Design the rim that carries a polyurethane tyre on the drive wheel of a warehouse vehicle. It bolts to a bought planetary hub. Take the hub's seating face as the datum. Outward from it stands a pilot of 86 mm diameter, 15.5 mm long, and round the pilot are twelve M4 threads, 12 mm deep, on a 98 mm circle. Inward, the hub's body is 108 mm in diameter for 32 mm. The tyre is 150 mm outside and runs from 16 mm outward to 23 mm inward of the datum. It is moulded onto the rim and mustn't creep round it. The wheel carries 500 N and a peak torque of 68 N m. Mechanics change worn wheels on site, so a stuck rim has to come off without hammering. 200 a year.

The tyre sits mostly inboard of the hub's seat, so the rim is a cup: a 16 mm web on the pilot, and a ring that reaches back over the hub. Its 110 mm bore clears the hub's body by 1 mm all round. I turn it from 6061-T6 hollow bar and drill it on the mill.

Twelve M4 screws at 3 kN each hold 12 × 3,000 × 0.1 × 0.049 = 176 N m by friction, against a peak of 68. Their heads lie in 5 mm deep counterbores. Three more holes on the same circle take jacking screws that push a stuck rim off.

Under the tyre, a crown of 137 mm diameter and 31 mm width drops to 124 mm for 4 mm at each side, so the tyre wraps over both ends. Twelve 4 mm holes run across the crown and fill with tyre material, which stops it from creeping even if the bond fails.

The model, in FreeCAD:

```python
"""Wheel rim. z = 0 is 1 mm outside its outer face."""

from math import cos, radians, sin
import FreeCAD as App
import Part
from FreeCAD import Vector

CLEAR = {3: 3.4, 4: 4.5, 5: 5.5, 6: 6.6, 8: 9, 10: 11}
LEAD_IN = 0.5
WHEEL_W = 40
RIM_D = 124
RIM_FACE = -1
RIM_WEB = 17
CROWN_D, CROWN_IN = 137, 4  # the tread wraps over the rim's crown
HUB_SPIGOT, WHEEL_PCD, WHEEL_SCREWS, WHEEL_SINK, WHEEL_SINK_D = 86, 98, 12, 6, 8
JACKING = (WHEEL_PCD, 3, 15)
ANCHOR_D, ANCHORS = 4, (130, 12)  # holes across the crown that the tread fills, so that it cannot creep round
RIM_BORE = 110


def ring(d, count, start=0):
    return [(d / 2 * cos(radians(start + 360 * k / count)), d / 2 * sin(radians(start + 360 * k / count))) for k in range(count)]


def holes(d, points, bottom=-WHEEL_W - 1):
    """Cylinders to cut holes with, from z = 0 down to the bottom."""
    return [Part.makeCylinder(d / 2, -bottom, Vector(x, y, bottom)) for x, y in points]


def turned(*profile):
    """Revolves a half section of (diameter, z) about Z."""
    points = [Vector(d / 2, 0, z) for d, z in profile]
    face = Part.Face(Part.makePolygon(points + points[:1]))
    return face.revolve(Vector(0, 0, 0), Vector(0, 0, 1), 360)


def crown():
    """The half section of the rim under the tread, from its outer face inward."""
    near, far = RIM_FACE - CROWN_IN, CROWN_IN - WHEEL_W
    return [(RIM_D, RIM_FACE), (RIM_D, near), (CROWN_D, near), (CROWN_D, far), (RIM_D, far), (RIM_D, -WHEEL_W)]


c, face = LEAD_IN, RIM_FACE
part = turned((HUB_SPIGOT + 2 * c, face), *crown(), (RIM_BORE + 2 * c, -WHEEL_W), (RIM_BORE, c - WHEEL_W), (RIM_BORE, -RIM_WEB),
              (HUB_SPIGOT + 2 * c, -RIM_WEB), (HUB_SPIGOT, c - RIM_WEB), (HUB_SPIGOT, face - c))
screws = ring(WHEEL_PCD, WHEEL_SCREWS)
part = part.cut(holes(CLEAR[4], screws))
part = part.cut(holes(WHEEL_SINK_D, screws, -WHEEL_SINK))
part = part.cut(holes(4, ring(*JACKING)))  # for jacking screws
part = part.cut(holes(ANCHOR_D, ring(*ANCHORS)))

result = part
Part.show(result)
```
